A CR2032 cell slides edge first, in a drawer, over a circuit board, and its minus cap (17.7 mm across) comes to rest 3.6 mm above the board; this part connects the two with about 1 N or more. Measured from the cell's axis, with the drawer moving inward, the drawer's floor has its underside 2.5 mm above the board and is open from 2 mm inward of the axis, 5.7 mm to each side; another contact takes the middle 3 mm. It is fixed to the board's front only, because the back slides over a scale, must survive repeated cell changes, and is needed 200,000 times a year.

The cell arrives sideways, so the contact is a ramp that it climbs. A flat foot, 6.5 mm long, lies under the drawer's floor and gives a large surface for reflow solder. From it a leg rises inward at 40° through the floor's opening to the cap, and the tip bends down again so that no edge catches the cell.

The strip is full-hard stainless 301, 0.12 mm thick and 3 mm wide, which fits beside the middle contact. A progressive die bends it at 0.5 mm radius, and nickel plating lets solder wet it.

Free, the leg stands 8° steeper, so its crest is 0.6 mm too high and the cell presses it down. For a leg of about 5.6 mm that gives 3EI × 0.6 / (L³ cos² 40°) ≈ 1.4 N. At the leg's root this bends the strip to 1.4 × 5.6 × cos 40° / (3 × 0.12² / 6) ≈ 830 MPa. Full-hard 301 yields at about 965 MPa and springs back; half-hard, at about 760 MPa, would take a set.

CAD program (CadQuery, mm):

```python
"""Minus contact, drawn as the seated cell presses it; free, its first bend is 48°, not 40°.

The origin is the foot's outer end on the board's front, 5.7 mm outward of the cell's axis and 3.8 mm to one side of it.
x points inward, z away from the board.
"""

from math import copysign, cos, radians, sin
import cadquery as cq

FIT = 0.1
GUIDE_PLAY = 0.2  # in all, for the slide along the scale
LIP_Z = GUIDE_PLAY / 2
RAIL_Z = LIP_Z + FIT  # the board's back, clear of the scale
FACE_Z = 9.2
WALL = 1.4
CEILING_Z = FACE_Z - WALL
BOARD_T = 0.8
BOARD_TOP = RAIL_Z + BOARD_T
CELL_H = 3.2
CELL_Z = CEILING_Z - CELL_H
CONTACT_T = 0.12
CONTACT_W = 3
CONTACT_R = 0.5
CONTACT_TIP = 0.6
MINUS_FOOT = 6.5
MINUS_ANGLE = 40


def ramp(rise, angle, thickness, radius):
    """Length of the slanted flat that lifts a strip by rise between two opposite bends."""
    return (rise - (2 * radius + thickness) * (1 - cos(radians(angle)))) / sin(radians(angle))


CONTACT = dict(t=CONTACT_T, width=CONTACT_W, r=CONTACT_R)
MINUS_LEG = ramp(CELL_Z - BOARD_TOP - CONTACT_T, MINUS_ANGLE, CONTACT_T, CONTACT_R)
MINUS = dict(CONTACT, flats=(MINUS_FOOT, MINUS_LEG, CONTACT_TIP), bends=(MINUS_ANGLE, -MINUS_ANGLE - 15))


def bent_strip(t, width, r, flats, bends):
    """A strip that starts along +x on z = 0, with flats between bends of inner radius r; a positive bend folds up."""
    # ends of the flats on the centre line, each with its heading
    x, z, heading = flats[0], t / 2, 0
    path = [(0, z, heading), (x, z, heading)]
    for angle, flat in zip(bends, flats[1:]):
        radius = copysign(r + t / 2, angle)
        end = heading + radians(angle)
        x += radius * (sin(end) - sin(heading))
        z += radius * (cos(heading) - cos(end))
        heading = end
        path.append((x, z, heading))
        x += flat * cos(heading)
        z += flat * sin(heading)
        path.append((x, z, heading))

    lower = [(x + t / 2 * sin(a), z - t / 2 * cos(a)) for x, z, a in path]
    upper = [(x - t / 2 * sin(a), z + t / 2 * cos(a)) for x, z, a in reversed(path)]

    profile = cq.Workplane("XZ").moveTo(*lower[0]).lineTo(*lower[1])
    for bend_end, flat_end in zip(lower[2::2], lower[3::2]):
        profile = profile.tangentArcPoint(bend_end, relative=False).lineTo(*flat_end)
    profile = profile.lineTo(*upper[0]).lineTo(*upper[1])
    for bend_end, flat_end in zip(upper[2::2], upper[3::2]):
        profile = profile.tangentArcPoint(bend_end, relative=False).lineTo(*flat_end)
    return profile.close().extrude(width / 2, both=True)


result = bent_strip(**MINUS)
```
